At the tail of a dividing head's spindle this part draws the spindle's front cone into its bearing and then keeps the spindle from moving forward, with end play set to 0.01 mm. It turns with the spindle, on a thread M38 × 1.5, against the flat iron end of a 40 mm rear bearing, at the bottom of a recess 73 mm in diameter; the spindle ends 22 mm behind that face, and a locking nut 12 mm thick must follow on the same thread, with three M6 screws on a 50 mm circle pressing on this part. The worm drive, the cone and a load held 5° nose-down together push the spindle forward with up to about 400 N; the face is oiled daily, a pin spanner with 4 mm pins 54 mm apart is used, and 600 are made a year.

Fine setting asks for a nut that turns easily and has a flat, square face. It is turned from C45 with the thread, and blackened.

The outside is 66 mm, which leaves 3.5 mm all round in the recess. The face bears from 40 to 65 mm in diameter, some 2,060 mm², so 400 N gives only 0.2 MPa on the iron.

A thickness of 6 mm gives four turns of thread, enough for this pull, and leaves 16 mm of spindle for the locking nut. The locking screws press on the rear face, so the nut needs no lock of its own. Two 4 mm holes go right through on a 54 mm circle for the pin spanner.

The part in OpenSCAD (millimetres):

```openscad
// Thrust nut. Sets the spindle's end play; the screws of the rear nut jack against it and lock both on the thread.
// z is the spindle's axis, with the nose at +z; z = 0 lies 62 mm in front of the iron face on which the nut runs.

$fn = 180;

SET = 0.01;
EDGE = 0.5;
RECESS_Y = -62;
TAIL_M = 38;
NUT_D = 68;
NUT_Y = [-80, -68];
NUT_PIN_R = 27;
NUT_PIN_AT = -55;
eps = 0.1;

// A round blank with a bore; all four rims are chamfered.
module turned(outside, inside, start, end, edge = EDGE) {
    ro = outside / 2;
    ri = inside / 2;
    rotate_extrude()
        polygon([
            [ri + edge, start], [ro - edge, start],
            [ro, start + edge], [ro, end - edge],
            [ro - edge, end], [ri + edge, end],
            [ri, end - edge], [ri, start + edge]
        ]);
}

module rod(d, start, end) {
    translate([0, 0, start])
        cylinder(d = d, h = end - start);
}

module thrust_nut() {
    difference() {
        turned(NUT_D - 2, TAIL_M, NUT_Y[1], RECESS_Y - SET);

        // for a pin spanner
        for (k = [0, 1])
            rotate([0, 0, NUT_PIN_AT + 180 * k])
                translate([NUT_PIN_R, 0, 0])
                    rod(4, NUT_Y[1] - eps, RECESS_Y + eps);
    }
}

thrust_nut();
```
